The palm side of a powered prosthetic hand needs a hard cover over its motors. Use X from the wrist face to the fingertips, Y out of the palm and Z toward the thumb. It meets the back cover at Y −2, where the edge of a rubber glove, about 1 mm thick, is to be trapped. Four chassis posts take M2 cap screws; their tops are at X/Z/Y 71.5/21.3/7.2, 67/−19.8/7.7, 39/−35.3/8 and 6.3/−3.5/20. Finger modules 15 mm wide leave at the front, with knuckles at X 85 to 91 and Z 32, 11, −10 and −31, splayed by up to 3.5°. The thumb is already fitted when the cover goes on; it swings 80° about an axis along X at Y 11, Z 19.5, on a bracket from X 21 to 35, held between two chassis posts that stand within X 8 to 42 and reach up to Y 16. The palm may be 95 mm wide. Four fingertips closing on an object press it on the cover with about 40 N. We build 1,000 hands a year.

The cover must be stiff where an object is pressed into the palm, yet thin, because the motors fill the hand. Glass-filled nylon, injection moulded with a 1.5 mm wall, suits that. The core forms the inside and the gate sits on the seam.

Everything opens along Y with draft, screw towers included. The flat edge at the wrist leans 1° toward the fingers as it rises, which takes 0.5 mm off at its top; square to X, it would scrape along the cavity over its whole height of 25.5 mm. Each tower reaches down to its chassis post and ends in a 1.2 mm floor under the screw head, so the clamping force goes straight into the post and doesn't bend the wall.

Finger openings leave 0.4 mm beside each module at the seam, and more toward the palm with the draft; they have 1.1 mm cheeks, which stiffen the front edge where the shell is shallowest. The thumb's opening runs out through the side of the shell, because a closed hole could not pass over a thumb that is already there.

Behind the glove's edge the rim is cut back by 0.9 mm. That step leaves a slot along the seam for the rubber.

CAD program (FreeCAD, mm):

```python
"""Palm shell."""

import math
import FreeCAD as App
import Part
from FreeCAD import Vector

DRAFT = 1.5
SLOPE = math.tan(math.radians(DRAFT))
FINGERS = {
    "index": (90.5, 0.5, 32, 2.5),
    "middle": (89.5, -1.5, 11, 1),
    "ring": (88.5, -1.5, -10, 0),
    "little": (85.5, 0.5, -31, -3.5),
}
KNUCKLE_W = 15
PALM_ROWS = [
    (0.5, -25.5, 25.5, 24.5, -25.5, 2, 2), (4, -30.5, 29, 24.5, -25.2, 2.2, 2.2), (9, -35.5, 33.5, 24, -24.8, 2.6, 2.5),
    (15, -39, 37.5, 23.2, -24.2, 3.1, 2.9), (22, -40.5, 40, 22, -23.6, 3.7, 3.3), (31, -40.5, 41.5, 19.5, -23, 4.1, 3.8),
    (42, -40.3, 42.3, 15.5, -22.3, 4.4, 4.4), (56, -40.3, 42.3, 13, -21.2, 5, 5), (68, -40.6, 42.5, 12, -19.8, 5.6, 5),
    (78, -41.5, 43.5, 10.5, -17.8, 6, 5), (85, -41.3, 43.3, 8, -15.8, 6, 5.4), (93, -40.3, 42.5, 3.5, -13, 5, 6),
]
SEAM_Y = -2
SEAM_GAP = 0.2
COVER_T = 1.5
NOTCH_DEPTHS = (12, 10, 10, 9)  # behind each knuckle
PALM_FRONT = [(79, -48), (81, -31), (84, -10), (85, 11), (86, 32), (88, 48)]  # X, Z
GLOVE_EDGE = [(66.5, -48), (68.5, -35), (72.5, -10), (75, 12), (75.5, 27), (72.5, 34), (70.5, 40), (66, 48)]
LIP_T = 1  # the glove's edge, trapped between shell and cover
THUMB_BAY = [(7.3, 14), (17, 6.6), (38, 6.6), (44, 15), (44, 26), (41, 35), (39, 48), (18, 48), (14, 33), (7.3, 25)]  # the shell goes on past the thumb
PALM_SCREWS = [(71.5, 21.3, 7.2), (67, -19.8, 7.7), (39, -35.3, 8), (6.3, -3.5, 20)]  # X, Z, top of the post


def pairwise(items):
    return list(zip(items, items[1:]))


def running_sum(steps):
    """The sums of the steps so far, from 0."""
    sums = [0]
    for step in steps:
        sums.append(sums[-1] + step)
    return sums


def outline(*points):
    """A polygon."""
    return Part.Face(Part.makePolygon([Vector(*p) for p in (*points, points[0])]))


def rounded(points, radius, y, grow=0):
    """A counterclockwise polygon (X, Z) at height y with its corners rounded, then offset outward by grow."""
    corners = [Vector(x, y, z) for x, z in points]
    arcs = []
    for a, p, b in zip(corners[-1:] + corners[:-1], corners, corners[1:] + corners[:1]):
        u, v = (p - a).normalize(), (b - p).normalize()
        n0, n1 = Vector(u.z, 0, -u.x), Vector(v.z, 0, -v.x)
        middle = (n0 + n1).normalize()
        r = math.copysign(radius, u.x * v.z - u.z * v.x)
        center = p - middle * (r / middle.dot(n0))
        arcs.append([center + n * (r + grow) for n in (n0, middle, n1)])
    edges = []
    for arc, after in zip(arcs, arcs[1:] + arcs[:1]):
        edges += [Part.Arc(*arc).toShape(), Part.LineSegment(arc[2], after[0]).toShape()]
    return Part.Wire(edges)


def cheek(profile, z0, z1, y0):
    """A side profile between z0 and z1, widening both ways from the parting line at y0."""
    reach = 20
    lean = -reach * SLOPE
    section = [(y0, z0), (y0 + reach, z0 + lean), (y0 + reach, z1 - lean), (y0, z1), (y0 - reach, z1 - lean), (y0 - reach, z0 + lean)]
    part = outline(*[(-90, y, z) for y, z in section]).extrude(Vector(180, 0, 0))
    side = profile.translated(Vector(0, 0, -reach)).extrude(Vector(0, 0, 2 * reach))
    return part.common(side)


def arch(half, high, full, count, lean=0):
    """Evenly spaced points over half an oval; full is 2 for an ellipse and 6 for nearly square."""
    turns = [k * math.pi / 400 for k in range(401)]
    rise = [math.sin(t) ** (2 / full) if 0 < k < 400 else 0 for k, t in enumerate(turns)]
    fine = [Vector((half - lean * r) * math.copysign(abs(math.cos(t)) ** (2 / full), math.cos(t)), high * r, 0) for t, r in zip(turns, rise)]
    run = running_sum([(b - a).Length for a, b in pairwise(fine)])
    points = [fine[0]]
    for k in range(1, count):
        s = run[-1] * k / count
        i = sum(r <= s for r in run) - 1
        points.append(fine[i] + (fine[i + 1] - fine[i]) * ((s - run[i]) / (run[i + 1] - run[i])))
    return [*points, fine[-1]]


def even(rows, count, sizes=(1, 2, 3)):
    """Rows at even steps, on curves that pass through the given rows and never overshoot them."""
    steps = [math.hypot(b[0] - a[0], max(abs(b[i] - a[i]) for i in sizes)) for a, b in pairwise(rows)]
    rates = [[(v - u) / h for u, v in zip(a, b)] for (a, b), h in zip(pairwise(rows), steps)]
    slopes = [rates[0], *([2 * p * q / (p + q) if p * q > 0 else 0 for p, q in zip(a, b)] for a, b in pairwise(rates)), rates[-1]]
    starts, out = running_sum(steps), []
    for s in [starts[-1] * i / (count - 1) for i in range(count)]:
        k = min(sum(start <= s for start in starts), len(steps)) - 1
        t, h = (s - starts[k]) / steps[k], steps[k]
        weights = ((1 + 2 * t) * (1 - t) ** 2, t * t * (3 - 2 * t), t * (1 - t) ** 2 * h, t * t * (t - 1) * h)
        out.append([sum(w * v for w, v in zip(weights, column)) for column in zip(rows[k], rows[k + 1], slopes[k], slopes[k + 1])])
    return out


def spline(points, start, end):
    """A cubic spline through the points at whole parameters, with the given derivatives at its ends."""
    poles = [points[0], points[0] + start * (1 / 3), *points[1:-1], points[-1] - end * (1 / 3), points[-1]]
    last = len(points) - 2
    for _ in range(50):  # relaxes the poles until the curve meets every point
        for i in range(1, last + 1):
            before = 1 / 4 if i == 1 else 1 / 6
            after = 1 / 4 if i == last else 1 / 6
            poles[i + 1] = (points[i] - poles[i] * before - poles[i + 2] * after) * (1 / (1 - before - after))
    curve = Part.BSplineCurve()
    curve.buildFromPolesMultsKnots(poles, [4] + [1] * last + [4], [float(i) for i in range(len(points))], False, 3)
    return curve.toShape()


KNUCKLES = [App.Placement(Vector(x, y, z), App.Rotation(Vector(0, 1, 0), -splay)) for x, y, z, splay in FINGERS.values()]


def palm_form(inset=0, past=0):
    """The palm side, inset from the cover's outside; it reaches past the seam by past."""
    rows, sections = even(PALM_ROWS, 20, (1, 2, 3, 4)), []
    seam = SEAM_Y + SEAM_GAP / 2
    for k, (x, z0, z1, palm, _, palm_full, _) in enumerate(rows):
        before, after = rows[max(k - 1, 0)], rows[min(k + 1, len(rows) - 1)]
        steep = [math.hypot(1, (after[i] - before[i]) / (after[0] - before[0])) for i in (1, 2)]
        z0, z1 = z0 + inset * steep[0], z1 - inset * steep[1]
        x += 0.3 * bool(past) * ((k == len(rows) - 1) - (k == 0))
        high = abs(palm - seam) - inset
        points = [Vector(x, seam + p.y, (z0 + z1) / 2 + p.x) for p in arch((z1 - z0) / 2, high, palm_full, 20, high * SLOPE)]
        ways = [Vector(0, way, -SLOPE) * (points[1] - points[0]).Length for way in (1, -1)]
        skirt = [points[-1] - Vector(0, past, past / 10), points[0] - Vector(0, past, -past / 10)] if past else []
        edges = [spline(points, *ways)]
        edges += [Part.LineSegment(a, b).toShape() for a, b in pairwise([points[-1], *skirt, points[0]])]
        sections.append(Part.Wire(edges))
    return Part.makeLoft(sections, True, False, False, 8)


def behind(edge, back=0, span=(-40, 40)):
    """All that lies on the wrist's side of an edge line (X, Z), over a span from the seam toward the palm, with draft."""
    points = [Vector(x - back, SEAM_Y, z) for x, z in edge]
    curve = Part.BSplineCurve()
    curve.interpolate(points)
    rest = Part.makePolygon([points[-1], Vector(-10, SEAM_Y, edge[-1][1]), Vector(-10, SEAM_Y, edge[0][1]), points[0]])
    face = Part.Face(Part.Wire([curve.toShape(), *rest.Edges]))
    out = Vector(-math.sin(math.radians(DRAFT)), math.cos(math.radians(DRAFT)), 0)
    return face.translated(out * span[0]).extrude(out * (span[1] - span[0]))


def palm_notches(wall=0):
    """The openings for the fingers in the palm shell, or with a wall the cheeks beside them."""
    half = KNUCKLE_W / 2 + 0.3 + wall
    shift = 0.4 if wall else 0
    notches = []
    for knuckle, depth in zip(KNUCKLES, NOTCH_DEPTHS):
        side = outline((0.5 + shift - depth, -6), (12, -6), (12, 14), (shift - depth, 14)) if not wall else outline((0.9 - depth, -6), (12, -6), (12, 14), (0.4 - depth, 14))
        notches.append(cheek(side, -half, half, -5).transformed(knuckle.toMatrix()))
    return notches


def boss(x, z, y, d, length):
    """A drafted post with its free end of diameter d at height y; it runs by length along Y to its root."""
    return Part.makeCone(d / 2, d / 2 + length * math.tan(math.radians(1)), length, Vector(x, y, z), Vector(0, 1, 0))


room = palm_form(COVER_T, 1).common(behind(PALM_FRONT, COVER_T))
for x, z, y in PALM_SCREWS:
    room = room.cut(boss(x, z, y, 6.4, 10))
for notch in palm_notches(1.1):
    room = room.cut(notch)

shell = palm_form().common(behind(PALM_FRONT))
shell = shell.cut(room)
for notch in palm_notches():
    shell = shell.cut(notch)
shell = shell.cut(behind(GLOVE_EDGE, span=(-1, LIP_T)))
end, top = PALM_ROWS[0][0], SEAM_Y + 30
wrist_end = outline((-5, SEAM_Y, -50), (end, SEAM_Y, -50), (end + 30 * math.tan(math.radians(1)), top, -50), (-5, top, -50))
shell = shell.cut(wrist_end.extrude(Vector(0, 0, 100)))  # gives the flat edge at the wrist its draft
thumb_bay = [rounded(THUMB_BAY, 4, SEAM_Y), rounded(THUMB_BAY, 4, top, 30 * math.tan(math.radians(1)))]
shell = shell.cut(Part.makeLoft(thumb_bay, True, True))
for x, z, y in PALM_SCREWS:
    shell = shell.cut(boss(x, z, y + 1.2, 4.1, 10))
    shell = shell.cut(boss(x, z, y - 1, 2.3, 3))

result = shell
Part.show(result)
```
